A robot's elbow reducer is bolted to a cast aluminium arm by two groups of three M10 screws. This part lies under the heads of one group, so that they don't sink into the aluminium.

1. Datum: the reducer's axis. The screws stand on a 70 mm circle, at −30°, 0° and +30°.
2. Heads are 16 mm across; the arm's holes are 11 mm.
3. The part lies in a flat-bottomed curved recess 24 mm wide, whose round ends are centred on the outer screws.
4. The joint passes a peak torque of 412 N m by friction. Each screw is tightened to about 25 kN.
5. The arm's alloy yields at roughly 170 MPa.
6. Two per robot, 800 a year.

Under a bare head, 25 kN rests on the ring between 16 and 11 mm, 106 mm². That is 236 MPa, more than the casting bears. Single washers are the usual cure, but neighbouring screws are only 2 × 35 × sin 15° = 18 mm apart, less than the 20 mm of a standard M10 washer.

One curved plate serves all three screws. It is 22 mm wide with round ends, which leaves 1 mm to the recess all round. Its net area is about 900 mm², so the mean pressure on the aluminium falls to 75,000 / 900 = 83 MPa.

The plate is mild steel, 4 mm thick, to carry the load outward from the heads. The three holes are 11 mm. It is a flat outline, laser cut, tumbled to remove burrs that would dig into the casting, and blackened. It is symmetrical, so the same piece fits both groups and either face up.

CAD program (CadQuery, mm):

```python
"""J3 load plate."""

import math
import cadquery as cq

CLEAR = {3: 3.4, 4: 4.5, 5: 5.5, 6: 6.6, 8: 9, 10: 11, 12: 13.5, 14: 15.5}


def polar(r, angle, about=(0, 0)):
    return about[0] + r * math.cos(math.radians(angle)), about[1] + r * math.sin(math.radians(angle))


def kidney(radius, half, angle):
    """A curved slot that reaches by angle to both sides of the x axis."""
    first, last = (polar(radius, a) for a in (-angle, angle))
    inner, outer = radius - half - 0.1, radius + half - 0.1
    # short tangents join the long arcs to the round ends
    a = angle - math.degrees(math.acos((radius - 0.1) / radius))
    return (
        cq.Workplane("XY")
        .moveTo(*polar(inner, -a))
        .threePointArc((inner, 0), polar(inner, a))
        .lineTo(*polar(-half, a, last))
        .threePointArc(polar(half, a + 90, last), polar(half, a, last))
        .lineTo(*polar(outer, a))
        .threePointArc((outer, 0), polar(outer, -a))
        .lineTo(*polar(half, -a, first))
        .threePointArc(polar(half, -a - 90, first), polar(-half, -a, first))
        .close()
    )


output_pcd, output_screw = 70, 10  # 20E class
RV_OUTPUT_ANGLES = (-30, 0, 30)
LOAD_PLATE_T, LOAD_PLATE_HALF = 4, 11  # under the J3 output screws, which stand too close for washers

result = (
    kidney(output_pcd / 2, LOAD_PLATE_HALF, RV_OUTPUT_ANGLES[2])
    .pushPoints([polar(output_pcd / 2, a) for a in RV_OUTPUT_ANGLES])
    .circle(CLEAR[output_screw] / 2)
    .extrude(LOAD_PLATE_T)
)
```
